Between two corner posts 890 mm apart, a horizontal member of an indoor display cabinet joins a wooden panel below to a glass pane above, and carries the pane's weight of up to 12.6 kg. Measured from the cabinet's outer face, the panel's tongue and the pane both centre 11 mm in: the tongue is 8 mm thick and 9 mm high, and the 5 mm pane wears a rubber channel made for a seat 8.4 mm wide and 10 mm deep. At each end a corner bracket lies against the inner face, 28 mm in, with one 4.2 mm tapping screw at mid-height, 424 mm from the middle; the member may hide a band up to 40 mm high, and 400 are needed a year.

Pane and panel need the same straight seat along the full length, which an extrusion gives without machining. I use 6063-T6, sawn to 890 mm and anodised.

The section is a 28 x 35 mm hollow with 2 mm outer walls. It has a slot 8.4 mm wide and 10 mm deep in its top and another in its bottom, both centred 11 mm from the outer face. The rubber channel fills the upper one. The 8 mm tongue has 0.4 mm of play in the lower one, and 1 mm above it for swelling.

As a beam the section has about 40,000 mm⁴, so a 124 N pane bends it 0.4 mm.

Two 3.3 mm pilot holes in the inner wall, 424 mm each side of the middle, take the bracket screws. A jig places them. The outer long edges have a 1 mm radius, and a fine groove runs along the face 8 mm above the lower edge.

CAD program (CadQuery, mm):

```python
"""Long waist rail."""

import cadquery as cq

WIDTH = 980
POST_FACE = 45
FRAME_DEPTH, FRAME_WALL = 28, 2  # sections of posts and rails
SLOT_Y, SLOT_WIDTH, SLOT_DEPTH = 11, 8.4, 10  # glazing slot
WAIST_Z = 622
WAIST_TOP = 657
FLUTE = 1.2
WAIST_FLUTE = 8
FRONT_SPAN = WIDTH - 2 * POST_FACE
BRACKET_SCREW = 66
PILOT = {4.2: 3.3}  # pilot holes of ISO 7049 tapping screws; in the 2 mm walls they hold by DIN 7975


def bar(span, y0, y1, z0, z1):
    """A rectangular bar along x, centred on the span."""
    return (
        cq.Workplane("XY")
        .box(span, y1 - y0, z1 - z0, centered=(True, False, False))
        .translate((0, y0, z0))
    )


def make_long_waist_rail():
    """A hollow rail with a glazing slot above and below."""
    span, height = FRONT_SPAN, WAIST_TOP - WAIST_Z
    near, far, w = SLOT_Y - SLOT_WIDTH / 2, SLOT_Y + SLOT_WIDTH / 2, FRAME_WALL
    slots = [(height - SLOT_DEPTH, height), (0, SLOT_DEPTH)]

    # the hollow leaves the walls around the slots standing
    hollow = bar(span, w, FRAME_DEPTH - w, w, height - w)
    for z0, z1 in slots:
        hollow = hollow.cut(bar(span, near - 1.5, far + w, max(z0 - w, w), min(z1 + w, height - w)))

    rail = bar(span, 0, FRAME_DEPTH, 0, height).edges("|X and <Y").fillet(1).cut(hollow)
    for z0, z1 in slots:
        rail = rail.cut(bar(span, near, far, z0, z1))

    flute = (
        cq.Workplane("YZ")
        .center(0, WAIST_FLUTE)
        .circle(FLUTE / 2)
        .extrude(span / 2, both=True)
    )

    # bracket screws enter through the back wall
    screw_x = span / 2 + POST_FACE - BRACKET_SCREW
    pilots = (
        cq.Workplane("XZ", origin=(0, FRAME_DEPTH, 0))
        .pushPoints([(k * screw_x, height / 2) for k in (-1, 1)])
        .circle(PILOT[4.2] / 2)
        .extrude(FRAME_WALL)
    )
    return rail.cut(flute).cut(pilots)


result = make_long_waist_rail()
```
